- The control box on top of a switchgear panel has a hinged door with a quarter-turn lock. This piece sits on the lock's spindle and holds the door shut behind the frame.
- Datum: the spindle's axis, and the rear face of the frame's flange with the door shut.
- The spindle ends in an 8 mm square, 2.8 mm long, with an M6 thread in its end. The square begins 0.2 mm behind the datum face.
- The flange's edge stands 36 mm to the right of the axis. The side wall is 79 mm away.
- Locked, the piece points right; a quarter turn clockwise, seen from the front, points it down and must free the door.
- The door meets its foam seal 1.8 mm before it is shut. Turning the lock should pull it through that distance.
- Worked by hand; no arc pressure in this box.
- Indoors, condensation possible; 2,000 a year.

Locking must also squeeze the seal, so the tongue has a ramp on its leading side. It is laser-cut from 3 mm S235, bent once and zinc plated against condensation.

- **Reach:** the tongue is 20 mm wide and ends 48 mm from the spindle, so it lies 12 mm behind the flange.
- **Ramp:** a lip 20 mm wide is bent back by about 18°. Its tip stands 4.5 mm behind the tongue's face. It therefore still catches behind the flange while the door is up to about 4.7 mm open, and the seal needs only 1.8 mm. Locked, the tongue's face has 0.2 mm of play behind the flange, so the foam pushes the door back that far and stays squeezed by 1.6 mm. That misses the brief's 1.8 mm by 0.2 mm. The tongue must get a round dimple, 8 mm wide and 0.2 mm high, pressed out of its front face 42 mm from the spindle. It slides behind the flange after the ramp and takes up the play; it is not drawn yet.
- **Release:** pointing down, the lip reaches 26 mm to the right. The flange begins at 36 mm, so the door swings free.
- **Seat:** the 8.1 mm square hole takes the turning force. The sheet is 0.2 mm thicker than the square is long, so the M6 bolt clamps the tongue and not the spindle's end.

CAD program (CadQuery, mm):

```python
"""Lock tongue, drawn locked: x points right, y to the rear, z up.

The origin is on the spindle's axis. y = 0 is the tongue's front face, 0.2 mm behind the flange's rear face.
"""

import math
import cadquery as cq

PLATE = 3

tongue = (
    cq.Workplane("XZ")
    .center(19, 0)
    .rect(58, 20)
    .extrude(-PLATE)
    .edges("|Y")
    .fillet(6)
)

# the ramp draws the door onto its seal
bend = math.atan2(4.5, 26 - 12)
inner_z = 12 - PLATE * math.tan(bend / 2)
ramp = (
    cq.Workplane("YZ", origin=(22, 0, 0))
    .polyline([
        (0, 6),
        (0, 12),
        (4.5, 26),
        (4.5 + PLATE * math.cos(bend), 26 - PLATE * math.sin(bend)),
        (PLATE, inner_z),
        (PLATE, 6),
    ])
    .close()
    .extrude(42 - 22)
    .edges(cq.selectors.NearestToPointSelector((32, 0, 12)))
    .fillet(2 * PLATE)
    .edges(cq.selectors.NearestToPointSelector((32, PLATE, inner_z)))
    .fillet(PLATE)
)
tongue = tongue.union(ramp)

tongue = tongue.cut(cq.Workplane("XZ").rect(8.1, 8.1).extrude(-PLATE))

result = tongue
```
